On two axes of a small CNC mill, this part ties the ball screw's nut to the plate that it drives. Datum: the channel floor under the screw, on the screw's line, at mid-length of the part.
- Screw axis 32 mm above the floor, in a channel 72 mm wide.
- Nut: 28 mm body with a 10 mm flange; six M5 screws on a 38 mm circle, at 0, 45, 135, 180, 225 and 315 degrees.
- The plate's underside is 68 mm above the floor. It has holes for M5 screws at ±8 mm along and ±21 mm across.
- 13 mm elastomer buffers strike the part at each end of travel, ±16 mm across and 58.5 mm up. The struck faces are 36 mm apart.
- Peak thrust 2,150 N, both ways.
- The nut must be able to settle on the screw's line during assembly.
- Quantity: 600 a year.

The thrust acts 36 mm below the plate, so it tips the housing with 2,150 x 0.036 = 77 N m. About the housing's edge, the further pair of plate screws then takes about 1.3 kN each, well within an M5. Aluminium is enough, and a block milled all round needs no tooling.

The block is 36 mm long and 56 mm wide, 8 mm clear of each channel wall. Its underside stays 10 mm off the floor, with the lower corners cut away. That leaves nearly 8 mm of metal under the bore.

The bore is 28.5 mm for the 28 mm nut. With 0.25 mm all round, the nut finds the screw's line before its flange is tightened, and the screw isn't bent by small errors in the plate. The end faces are flat and reach up to the plate, so the buffers land fully on them.

The part in CadQuery (millimetres):

```python
"""Nut housing."""

import math
import cadquery as cq


def pair(half, middle=0):
    return (middle - half, middle + half)


def circle_of(diameter, angles):
    return [(diameter / 2 * cos(a), diameter / 2 * sin(a)) for a in angles]


def sin(degrees):
    return math.sin(math.radians(degrees))


def cos(degrees):
    return math.cos(math.radians(degrees))


PITCH = {3: 0.5, 4: 0.7, 5: 0.8, 6: 1, 8: 1.25, 10: 1.5, 12: 1.75, 16: 2}
TAP_DRILL = {3: 2.5, 4: 3.3, 5: 4.2, 6: 5, 8: 6.8, 10: 8.5, 12: 10.2, 16: 14}
BLOCK_SIZE = (77.5, 44, 30)
SCREW_HEIGHT = 32
SEAT_HEIGHT = 38
PLATE_HEIGHT = SEAT_HEIGHT + BLOCK_SIZE[2]
LEAD_IN = 0.5
NUT_HOUSING = (36, 56)
NUT_BORE = 28.5
NUT_SCREWS = circle_of(38, (0, 45, 135, 180, 225, 315))
NUT_HOUSING_SCREWS = (8, 21)


def symmetric(right_half):
    return [*right_half, *[(-c[0], *c[1:]) for c in reversed(right_half)]]


def tapped(work, points, size, depth):
    """Blind threads, with the tap drill's hole three pitches deeper."""
    work = work.pushPoints(points).hole(size, depth)
    return work.pushPoints(points).hole(TAP_DRILL[size], depth + math.ceil(3 * PITCH[size]))


screws = NUT_HOUSING_SCREWS

length, width = NUT_HOUSING
housing = (
    cq.Workplane("YZ")
    .polyline(symmetric([(width / 2 - 8, 10), (width / 2, 18), (width / 2, PLATE_HEIGHT)]))
    .close()
    .extrude(length / 2, both=True)
)
housing = housing.faces("<X").workplane(origin=(0, 0, SCREW_HEIGHT)).hole(NUT_BORE)
housing = housing.faces("<X").edges("%CIRCLE").chamfer(LEAD_IN)
housing = tapped(housing.faces("<X").workplane(origin=(0, 0, SCREW_HEIGHT)), NUT_SCREWS, 5, 12)
housing = tapped(
    housing.faces(">Z").workplane(origin=(0, 0, 0)),
    [(x, y) for x in pair(screws[0]) for y in pair(screws[1])],
    5,
    12,
)

result = housing
```
